- Last wheel of a drill's gearbox; turns the spindle.
- Driven by a pinion with 10 teeth, module 1.5, 20 degrees, profile shift +0.4. Axes 42 mm apart, reduction 4.6 to 1.
- Spindle: 21.98 mm seat above a shoulder, with a 6 x 6 x 20 round-ended key that stands 2.5 mm out of the seat.
- Heights from that shoulder: the pinion's teeth run from -1 to 36 mm, and a clutch begins above them.
- Housing wall: 37.4 mm from the spindle's axis at the nearest.
- Torque 22 N m in steady work and 39 N m when the clutch slips, at 750 rpm.
- Runs in fluid grease.
- 3,000 a year.

The ratio gives 46 teeth. The pinion's +0.4 shift is there because ten teeth would otherwise be badly undercut. I give the wheel -0.4, so the sum is zero and the 42 mm between axes stays right: 1.5 x 56 / 2. The outside diameter becomes 70.8 mm, which clears the housing by 2 mm.

At 39 N m the pinion pushes with 8.5 N m / 7.5 mm = 1,130 N. I make the wheel 22 mm wide, so that is 51 N per mm of face, and the 20 mm key lies wholly inside the bore. The key has 14 mm of straight flank, 2.5 mm high, and bears 39 / 0.011 / 35 = 101 MPa.

The wheel is 16MnCr5, turned, broached and hobbed, then case hardened for the flanks. The 22 mm bore is ground afterwards, since hardening distorts it.

CAD program (FreeCAD, mm):

```python
"""Output gear."""

import math

import FreeCAD as App
import Part
from FreeCAD import Vector

OUTPUT_GEAR = (1.5, 46, -0.4, 70.8)
BACKLASH = 0.06  # modules, off each wheel
OUTPUT_W = 22
OUTPUT_BORE = 22
KEYWAY = 6.01


def slope(degrees):
    return math.tan(math.radians(degrees))


def spline(points):
    curve = Part.BSplineCurve()
    curve.interpolate(points)
    return curve.toShape()


def teeth(module, count, shift, outside):
    """An involute wheel at 20 degrees, with a tooth on +x."""
    base, root = module * count / 2 * math.cos(math.radians(20)), module * (count / 2 - 1.25 + shift)
    involute = lambda a: math.tan(a) - a
    half = lambda r: (math.pi / 2 + 2 * shift * slope(20) - BACKLASH) / count + involute(math.radians(20)) - involute(math.acos(min(base / r, 1)))
    at = lambda r, a: Vector(r * math.cos(a), r * math.sin(a), 0)
    radii = [root + (outside / 2 - root) * k / 6 for k in range(7)]
    step = 2 * math.pi / count
    outline = []
    for k in range(count):
        a = k * step
        rise, fall = ([at(r, a + side * half(r)) for r in radii] for side in (-1, 1))
        outline += [
            spline(rise),
            Part.Arc(rise[-1], at(radii[-1], a), fall[-1]).toShape(),
            spline(fall[::-1]),
            Part.Arc(fall[0], at(root, a + step / 2), at(root, a + step - half(root))).toShape(),
        ]
    return Part.Wire(outline)


def wheel(gear, width, bore):
    blank = Part.Face(teeth(*gear)).extrude(Vector(0, 0, width))
    return blank.cut(Part.makeCylinder(bore / 2, width))


keyway = Part.makeBox(OUTPUT_BORE / 2 + 2.8, KEYWAY, OUTPUT_W, Vector(0, -KEYWAY / 2, 0))

result = wheel(OUTPUT_GEAR, OUTPUT_W, OUTPUT_BORE).cut(keyway)
Part.show(result)
```
